The face of an oven cabinet must not be pulled forward by the door's latch, so this part ties it to the hot chamber behind. All distances run back from the face's front. The face and its backing plate are 10 mm thick together, with a Ø8 hole; in front go a 3 mm washer and an M6 locknut 6 mm high. The chamber's stainless hoop has a flat outer side from 51 to 79 mm, which runs parallel to the hole's axis and 4 mm beside it. The pull reaches 600 N. The hoop can be 200 K hotter than the face, and little heat should cross; the chamber also shifts slightly as it warms. 1,200 a year.

Welding to a stainless hoop and passing little heat both point to 304. I use hexagon bar 8 mm across flats: one flat then lies against the hoop's side, 4 mm from the axis, and can be welded along its length.

The tie is 90 long. Its front 23 mm is turned to M6, and the shoulder stands 12 mm behind the face, which leaves 2 mm behind the backing plate so that the two don't press on each other. The thread reaches 11 mm out in front, enough for washer and nut. M6 in the Ø8 hole leaves 1 mm all round for the chamber's movement.

The thread's relief, Ø4.6, is the weakest section: 600 N / 16.6 mm² = 36 MPa. Along the 39 mm of hexagon between the shoulder and the hoop's flat, 16 W/mK × 55 mm² × 200 K passes about 4.5 W. The bar is sawn, faced, turned and threaded at one end only.

The part in build123d (millimetres):

```python
"""Latch tie. Hexagon bar welded along the chamber's hoop; its nut holds the cabinet's face, so that the latch pulls against the chamber. The origin is on the axis at the shoulder, 12 mm behind the face's front; z points forward, out of the cabinet"""

from build123d import *

TIE_AF = 8
TIE_L = 90
TIE_THREAD = 23
G14 = 13.157
RELIEF = {4: (3, 1.2), 6: (4.6, 1.8), G14: (11.2, 2.5)}  # root and width


def half_section(*points):
    """Radius and height of a round piece's corners, to revolve about z."""
    with BuildSketch(Plane.XZ) as half:
        Polygon(*points, align=None)
    return half.sketch


def relief(d, shoulder, toward):
    """Corners of the groove in which a thread ends, from below; the thread lies on that side of its shoulder."""
    root, width = RELIEF[d]
    return [(root / 2, shoulder), (root / 2, shoulder + toward * width), (d / 2, shoulder + toward * width)][::toward]


def hexagon(across_flats, z=0):
    with BuildSketch(Plane.XY.offset(z)) as flats:
        RegularPolygon(across_flats / 2, 6, major_radius=False)
    return flats.sketch


with BuildPart() as tie:
    revolve(half_section((0, 0), *relief(6, 0, 1), (3, TIE_THREAD - 0.7), (2.3, TIE_THREAD), (0, TIE_THREAD)), Axis.Z)
    extrude(hexagon(TIE_AF), TIE_THREAD - TIE_L)

result = tie.part
```
